Each wheel of a small toy robot needs its own axle, 400,000 a year in all. Measure from its inner end.

- Inner bearing: plastic, bore 1.58 mm, from 0 to 2.1; its floor lies 0.2 beyond the end.
- Plastic gear, bore 1.42, pressed on from the inner end, to sit at 4.8 to 6.6. It needs a stop.
- Thrust face of the case at 7.3, the floor of a pocket 3.0 mm across, round the 2.1 mm mouth of a grease funnel. The axle must not move outward by more than about 0.1.
- Outer bearing: bore 1.58, from 10.5 to 12.7.
- Wheel hub, loose, bore 1.58, from 12.9 to 16.1.
- Plastic clutch, bore 1.42, pressed on from the outer end, 16.2 to 18.0.

It turns at 150 rpm in grease and passes 8 N mm. A child leaning on the robot puts 17 N on the wheel, whose centre is at 15.2. Indoor air, sometimes damp.

Bending decides the diameter. From the wheel's centre to the middle of the outer bearing is 3.6 mm, so 17 N gives 61 N mm. On 1.5 mm the section modulus is 0.33 mm³ and the stress 185 MPa, below the roughly 300 MPa at which drawn low-carbon wire yields. The same 1.5 mm leaves 0.08 mm of running play in the bearings.

The axle is 18 mm long, with one collar of 2.6 × 0.6 mm starting at 6.6. The gear is pressed up to its inner side. The outer side takes the thrust, 0.1 mm from the case. Its flat is 2.2 mm across and the funnel's mouth 2.1, so it bears on a ring of only 0.34 mm². Even a sideways pull of 17 N would press that with 50 MPa, below the roughly 65 MPa at which the case's acetal yields. Turning it from bar would cut away most of the metal just to leave that collar. Cold heading upsets it from C10C wire, and suits 400,000 pieces.

Both ends have 0.3 mm chamfers, so the pressed parts start straight. The collar's edges are rounded by 0.2 mm. Knurls are then rolled under the gear and the clutch to carry the torque, and nickel plating keeps off rust. They run from 4.8 to 6.3 and from 16.3 to 17.7, with 24 straight ridges each. Rolling raises the metal, and the outer bearing and the hub, both bored 1.58, slide on over the outer knurl. Crests raised by 0.04 mm or more would jam there. They are therefore drawn at 1.55 mm across, the most that they may measure, plating included. The metal for them comes out of the grooves, which are 1.46 mm across and still fill the 1.42 mm bores of gear and clutch. At a radius of 0.75 mm, 8 N mm is 11 N, and on the 1.6 mm² of the outer knurl's flanks that is 7 MPa.

The model, in CadQuery:

```python
"""Axle."""

import math

import cadquery as cq

AXLE_D, AXLE_L, AXLE_X, AXLE_CHAMFER = 1.5, 18, 0.8, 0.3
COLLAR_D, COLLAR_T, COLLAR_EDGE = 2.6, 0.6, 0.2  # of the axle: the wheel gear is pressed up to it, and it takes the thrust
COLLAR_X = 7.4
KNURLS = [(4.8, 6.3), (16.3, 17.7)]  # under the gear and under the clutch
RIDGES, KNURL_R = 24, (0.775, 0.728)  # crest and root, plating included: the outer knurl passes bores of 1.58

axle = cq.Workplane("XY").circle(AXLE_D / 2).extrude(AXLE_L).edges("%CIRCLE").chamfer(AXLE_CHAMFER)
collar = (
    cq.Workplane("XY", origin=(0, 0, COLLAR_X - AXLE_X))
    .circle(COLLAR_D / 2)
    .extrude(COLLAR_T)
    .edges("%CIRCLE")
    .fillet(COLLAR_EDGE)
)
axle = axle.union(collar)

ridge_points = [
    (
        KNURL_R[k % 2] * math.cos(math.radians(k * 180 / RIDGES)),
        KNURL_R[k % 2] * math.sin(math.radians(k * 180 / RIDGES)),
    )
    for k in range(2 * RIDGES)
]
for start, end in KNURLS:
    plane = cq.Workplane("XY", origin=(0, 0, start))
    # the plain wire gives way to the ridges, down to a core
    axle = axle.cut(plane.circle(COLLAR_D / 2).circle(AXLE_D / 4).extrude(end - start))
    axle = axle.union(plane.polyline(ridge_points).close().extrude(end - start))

result = axle
```
